- A label for an outdoor robot: one on the front of its head, one on each of its two camera hoods.
- Head: a painted casting with a flat front about 160 mm wide and 60 mm high, part of a sealed housing.
- Hoods: thin painted sheet. The flat part of the side is 38 mm high and at least 110 mm long; above it the sheet curves away.
- One size for all three places.
- No load but hands, cleaning and rain; −20 to +50 °C.
- 180 a year.

The hood's flat side decides the size, as a plate that ran onto the curve would lift at its edge. At 29 mm high it leaves 9 mm of the 38 to spare, and 75 mm of length gives room for a line of text.

It has no screw holes. Screws would pierce a sealed casting and need nuts behind thin sheet, so the plate is bonded over its whole back: 75 × 29 = 2,175 mm² for a few grams.

I laser-cut it from 304 stainless sheet, 0.5 mm thick, and paint it. Bare steel at a scratch then does not rust. Thin sheet also stands little proud, so a cleaning cloth does not catch it. The corners are rounded to 1 mm, and the front edge is broken by 0.2 mm, which leaves 0.3 mm of square edge.

The model, in build123d:

```python
"""Name plate."""

import math
from build123d import *

LABEL, LABEL_BREAK = (75, 29, 0.5), 0.2


def grid(dx, dy, at=(0, 0)):
    return [(at[0] + i * dx / 2, at[1] + j * dy / 2) for j in (-1, 1) for i in (-1, 1)]


def top(z):
    return Pos(0, 0, z)


def outline(*corners):
    """A face through corners (x, y) or (x, y, radius)."""
    spots, runs = [Vector(*c[:2]) for c in corners], []
    for k, corner in enumerate(corners):
        p, r = spots[k], corner[2] if len(corner) > 2 else 0
        a, b = (spots[k - 1] - p).normalized(), (spots[(k + 1) % len(spots)] - p).normalized()
        half = math.radians(a.get_angle(b)) / 2
        runs.append([p + a * (r / math.tan(half)), p + (a + b).normalized() * (r / math.sin(half) - r), p + b * (r / math.tan(half))] if r else [p])
    edges = []
    for run, following in zip(runs, runs[1:] + runs[:1]):
        if len(run) > 1:
            edges.append(Edge.make_three_point_arc(*run))
        if (following[0] - run[-1]).length > 1e-4:
            edges.append(Edge.make_line(run[-1], following[0]))
    face = Face(Wire(edges))
    return face if face.normal_at().Z > 0 else -face


def rounded(points, r):
    return outline(*[(*p, r) for p in points])


def oblong(width, length, r=0, at=(0, 0)):
    a, b, c, d = grid(width, length, at)
    return rounded([a, b, d, c], r)


def pad(face, start, end, place=Location(), mode=Mode.ADD):
    """Extrudes a sketch, or several, along the z of a place."""
    faces = [place * top(start) * f for f in (face if isinstance(face, list) else [face])]
    extrude(faces, end - start, dir=Plane(place).z_dir, mode=mode)


with BuildPart() as plate:
    pad(oblong(*LABEL[:2], 1), 0, LABEL[2])
    chamfer(plate.edges().group_by(Axis.Z)[-1], LABEL_BREAK)

result = plate.part
```
